A toy drone is switched on by a small tactile switch inside its nose. This part carries the fingertip's push through the body's wall.

Take the centre of the wall's inner face as datum, with "out" toward the user.
- The window is 5.4 mm wide and 3.6 mm high with 1 mm corners, and the wall is 1.7 mm thick.
- The switch's plunger is 1 mm across. It ends 1.4 mm behind the inner face and 1.7 mm below the window's centre.
- The plunger travels 0.3 mm. Leave 0.3 mm of free movement outward.
- The part must not fall out, and must not be pressed by accident when the drone lies on its nose.
- The two halves of the body close round it, so it can be laid in from inside.
- 50,000 a year.

A flange behind the wall keeps the key in, since the body closes round it and it needs no fixing. The flange is 7.4 × 4.8 mm against a window of 5.4 × 3.6 mm. Its height also matters for the switch: it reaches 2.4 mm below centre, so it covers the plunger at 1.7 mm.

At 1.1 mm thick it fills the 1.4 mm between plunger and wall except for the 0.3 mm of free movement. The stem is 5 × 3.2 mm at its tip, with about 0.2 mm of play all round. It ends 4.2 mm from the switch face, which is 1.1 mm proud of the wall. The arms reach far ahead of the nose, so a floor cannot press it.

The stem stands out that far for a sure click. A finger pushes at its middle, 1.2 mm above the plunger's upper edge, and with its play in the window the key can tip by about 10°. That alone sinks the middle by about 0.2 mm, and the plunger's travel takes another 0.3 mm. A stem only 0.3 mm proud would go flush when the plunger had moved just 0.1 mm; this one is still about 0.6 mm proud at the end of the travel.

It is injection moulded in ABS, parted in the flange, with 1° of draft on the stem and a 0.4 mm radius for the finger.

The model, in OpenSCAD:

```openscad
// Power key. Along z, from the face that bears on the switch.

$fn = 96;
eps = 0.01;

power_key = [5, 3.2];

flange = [power_key[0] + 2.4, power_key[1] + 1.6];
flange_top = 1.1;
flange_corner = 1;

key_top = 4.2;
key_corner = 0.9;
key_edge = 0.4;
key_draft = 1;

module rounded_rectangle(size, corner) {
    offset(r = corner)
        square([size[0] - 2 * corner, size[1] - 2 * corner], center = true);
}

// One corner of a pad: a drafted post, corner in radius at its tip; edge rounds the tip.
module post(height, corner, edge, draft) {
    grow = height * tan(draft);
    arc_x = corner + edge * tan(draft) - edge / cos(draft);
    steps = 24;
    rotate_extrude()
        polygon(concat(
            [[0, -eps], [corner + grow, -eps], [corner + grow, 0]],
            [for (i = [0:steps])
                let (a = draft + (90 - draft) * i / steps)
                [arc_x + edge * cos(a), height - edge + edge * sin(a)]],
            [[0, height]]
        ));
}

// A pad along z: size at its tip, wider toward its root.
module pad(size, root, tip, corner, edge, draft) {
    translate([0, 0, root])
        hull()
            for (x = [-1, 1], y = [-1, 1])
                translate([x * (size[0] / 2 - corner), y * (size[1] / 2 - corner), 0])
                    post(tip - root, corner, edge, draft);
}

union() {
    linear_extrude(height = flange_top)
        rounded_rectangle(flange, flange_corner);
    // stays proud of the wall though the key tips under the finger
    pad(power_key, flange_top, key_top, key_corner, key_edge, key_draft);
}
```
